An underwater vehicle carries its instruments on a horizontal bar that tilts. A second bar, fixed, carries only cables; one part should serve both places.
- Room between the collars of the two end stubs: 590.7 mm. The stubs' plugs are made to suit the bar.
- Instrument clamps have bores of 22.2 mm and may sit anywhere along it.
- Measured from the bar's middle toward starboard, a tilt drive is pinned at 258.8 mm and a sonar clamp at 70 mm. Both use upright 5 mm pins.
- Tilt torque: 15 Nm, 20 Nm at peak.
- Instruments: about 3 kg, with knocks of 3 g on deck.
- Depth 500 m, sea water.
- 24 a year.

Clamps of 22.2 mm anywhere along the bar call for a plain round of that size. I saw it to 590.7 mm from 316 tube with a 1.6 mm wall; stubs of the same steel can be welded into its ends.

A knock of 90 N at the middle bends it with 90 × 591 / 4 = 13.3 Nm. The plain tube sees 27 MPa, and a section through a pin hole about 40. It sags under 0.4 mm.

The two 5 mm holes go through both walls and are reamed for their pins. At 20 Nm the drive's pin presses on each wall with about 970 N, or 970 / (5 × 1.6) = 121 MPa, still below the steel's yield. The holes also let water in, so depth puts no load on the tube. On the fixed bar they stay empty, which costs less than keeping a second part.

The part in FreeCAD (millimetres):

```python
"""Cross bar. X runs from its middle to port, so the pin holes, to starboard, have negative X; Z is up."""

import FreeCAD as App
import Part
from FreeCAD import Vector

TUBE_D, TUBE_WALL = 22.225, 1.6  # floods through the pin holes, so depth puts no load on it
TUBE_R = TUBE_D / 2
HOOP_X = 315
INSIDE_X = HOOP_X - TUBE_R
BAR_PLATE_T = 3.04
TRUNNION_COLLAR = 3
BAR_BUSH_FLANGE = 2
BAR_PLAY = 0.5
PLATE_X = INSIDE_X - BAR_PLATE_T
BAR_X = PLATE_X - BAR_BUSH_FLANGE - TRUNNION_COLLAR - BAR_PLAY
ACTUATOR_PIN = 42
SONAR_X = -70

BAR_HOLE_D = 5
BAR_HOLES = [
    Part.makeCylinder(BAR_HOLE_D / 2, 2 * TUBE_D, Vector(x, 0, -TUBE_D))
    for x in (ACTUATOR_PIN - PLATE_X, SONAR_X)
]

start, along = Vector(-BAR_X, 0, 0), Vector(1, 0, 0)
bar = Part.makeCylinder(TUBE_R, 2 * BAR_X, start, along)
bar = bar.cut(Part.makeCylinder(TUBE_R - TUBE_WALL, 2 * BAR_X, start, along))
bar = bar.rotated(Vector(0, 0, 0), along, 90)  # keeps the seams clear of the holes
bar = bar.cut(BAR_HOLES)

result = bar
Part.show(result)
```
